Please draw the front half of a toy's eye. The eye is a ball 14.8 mm across, made in two halves that meet on a flat seam, and this half has a flat front for a printed pupil.

Take the ball's centre as datum, with z forward and the seam at z 0. A round stalk, 2.8 across, comes in along −x and ends just past the centre. Through it runs a cross peg along z, 2.0 across, that reaches z 3.2. The rear half has the same outside diameter and takes the peg's other end.

The stalk is thin and bears only about 3 N, so keep the eye light. It must not come apart or twist when the toy drops a metre. We need 400,000 a year, from a mould without slides.

Weight decides this one: a solid half ball would load the thin stalk in every fall. I make a hollow shell with 1.2 mm walls. It is injection moulded in ABS, which glues well to the rear half along the seam.

The front is flat at z 4.6, which leaves a face about 11.6 mm across for the print. Inside it stands a 4.4 mm boss with a 2.2 mm bore for the peg. The boss stops at z 1.7, clear of the stalk's 1.4 mm radius. The bore ends at 3.4, so the peg doesn't bottom before the seam closes.

A half-round notch, 2.9 across, lets the stalk in. Peg and notch together stop the eye from turning, so the glue only has to hold the halves shut. Hollow, notch and bore all open toward the seam, so a plain two-plate mould makes it.

The part in build123d (millimetres):

```python
"""Eye front."""

import math
from build123d import *

THIN_WALL = 1.2
DRAFT = 0.7
LEAD_IN = 0.3
SLIP = 0.1
RUN = 0.2
ARCH_D = 2.8
EYE_D = 14.8
EYE_FACE = 4.6
EYE_PEG_D = 2.0
EYE_BOSS_GAP = 1.7
SLOPE = math.tan(math.radians(DRAFT))


def turned(profile, places=((0, 0),), mode=Mode.ADD):
    """Revolves an outline of (radius, z) about an upright axis at each place."""
    with BuildSketch(Plane.XZ) as section:
        Polygon(*profile, align=None)
    body = revolve(section.sketch, Axis.Z, mode=Mode.PRIVATE)
    with Locations(*places):
        add(body, mode=mode)


def boss(places, d, root, tip, edge=0.0, mode=Mode.ADD, slope=SLOPE):
    """A drafted round from z = root to z = tip, its far edge broken."""
    r, way = d / 2 - abs(tip - root) * slope, math.copysign(1, tip - root)
    end = [(r, tip - way * edge), (r - edge, tip)] if edge else [(r, tip)]
    turned([(0, root), (d / 2, root), *end, (0, tip)], places, mode)


def bore(places, d, mouth, floor, land=None):
    """A hole with a lead-in at its mouth. With a land it has its size for that length only, and opens with draft beyond."""
    way = math.copysign(1, floor - mouth)
    start = mouth + way * LEAD_IN
    end = [(d / 2, start + way * land), (d / 2 + (abs(floor - start) - land) * SLOPE, floor)] if land else [(d / 2, floor)]
    turned([(0, mouth), (d / 2 + LEAD_IN, mouth), (d / 2, start), *end, (0, floor)], places, Mode.SUBTRACT)


face = EYE_FACE

r = EYE_D / 2
with BuildPart() as half:
    with BuildSketch(Plane.XZ):
        Circle(r)
        Rectangle(r, face, align=Align.MIN, mode=Mode.INTERSECT)
        with BuildSketch(mode=Mode.SUBTRACT):
            Circle(r - THIN_WALL)
            Rectangle(r, face - THIN_WALL, align=Align.MIN, mode=Mode.INTERSECT)
    revolve(axis=Axis.Z)
    boss([(0, 0)], EYE_PEG_D + 2 * THIN_WALL, face - THIN_WALL / 2, EYE_BOSS_GAP)
    bore([(0, 0)], EYE_PEG_D + RUN, EYE_BOSS_GAP, face - THIN_WALL)
    with BuildSketch(Plane.YZ):
        Circle((ARCH_D + SLIP) / 2)
    extrude(amount=-r, mode=Mode.SUBTRACT)

result = half.part
```
